- Closes the top of a sewer crawler's electronics bay against 10 m of water; the bay also holds 0.5 bar of nitrogen when dry.
- Datum: centre of the body; x across, y astern (mm).
- The bay is 68 wide, from y −173.5 to 167, corners R10. A 1.5 mm seal cord lies in the body, 2.3 outside the bay's edge.
- The plate drops into a recess 89.2 × 368.2, 4 deep, corners R7.1. Its top must end flush: a lift foot and a front block stand across both ends.
- The foot's two M5 screws pass through at (±30, 177).
- Two cable sockets with M16 threads stand at (−23, 104) and (22, −35), sealed from below.
- A cable clip's M3 screw passes at (−40.2, 74.9).
- Yearly need: 60.

The recess settles the outline: 89 × 368 × 4, corners R7, with 0.1 of play all round. What's left to choose is whether 4 mm is stiff and strong enough, and how to hold it down.

Over the 68 mm span, 1 bar gives 0.75 × 0.1 × (68/4)² = 22 MPa, low for 6061-T6. A flat milled plate therefore needs no ribs, and its underside stays one plain sealing face with the groove left in the body.

Eighteen M3 screws hold it, seven along each side and two at each end, all outside the cord. The gas lifts with about 0.05 × 25,000 = 1,250 N, or 70 N a screw; their spacing is there to keep the cord evenly pressed. The heads are countersunk because some lie under the foot and the block.

The socket holes are 16.2. The holes for foot and clip also lie outside the cord, so they need no seal.

The part in FreeCAD (millimetres):

```python
"""Deck. x and y run from the body's centre; z = 0 is the plate's underside, and z points up."""

import FreeCAD as App
import Part
from FreeCAD import Vector

CLEAR = {1.6: 1.8, 2: 2.4, 2.5: 2.9, 3: 3.4, 4: 4.5, 5: 5.5, 6: 6.6}
DECK_T, DECK_HALF, DECK_FRONT, DECK_REAR = 4, 44.5, -184, 184
DECK_SOCKETS = [(-23, 104), (22, -35)]
SOCKET_THREAD = 16
LOOP_AIM = -7
CLIP_AHEAD = 31
CLIP_ARM = 13.5
MODULE = 1.25
TEETH = 38
GEAR_STEP = MODULE * TEETH
DECK_SCREWS = [*((x, k * GEAR_STEP - 12) for x in (-40.5, 40.5) for k in range(-3, 4)), *((x, y) for y in (-180, 180) for x in (-15, 15))]
FOOT_SCREWS = [(-30, 177), (30, 177)]


def hole(x, y, d, depth):
    return Part.makeCylinder(d / 2, depth, Vector(x, y, DECK_T - depth))


def countersink(x, y, d):
    return Part.makeCone(0, d / 2, d / 2, Vector(x, y, DECK_T - d / 2))


def rounded(half, y0, y1, r, height):
    box = Part.makeBox(2 * half, y1 - y0, height, Vector(-half, y0, 0))
    return box.makeFillet(r, [e for e in box.Edges if e.BoundBox.ZLength > height / 2])


def clip_screw():
    """Where the screw of the lift cable's clip passes the deck, outside its seal."""
    aim = App.Rotation(Vector(0, 0, 1), LOOP_AIM)
    p = Vector(*DECK_SOCKETS[0], 0) + aim.multVec(Vector(-CLIP_ARM, -CLIP_AHEAD, 0))
    return round(p.x, 1), round(p.y, 1)


deck = rounded(DECK_HALF, DECK_FRONT, DECK_REAR, 7, DECK_T)

holes = [hole(x, y, CLEAR[3], DECK_T) for x, y in DECK_SCREWS]
countersinks = [countersink(x, y, 6.72) for x, y in DECK_SCREWS]
holes += [hole(x, y, CLEAR[5], DECK_T) for x, y in FOOT_SCREWS]
holes.append(hole(*clip_screw(), CLEAR[3], DECK_T))
holes += [hole(x, y, SOCKET_THREAD + 0.2, DECK_T) for x, y in DECK_SOCKETS]

deck = deck.cut(holes).cut(countersinks)

result = deck
Part.show(result)
```
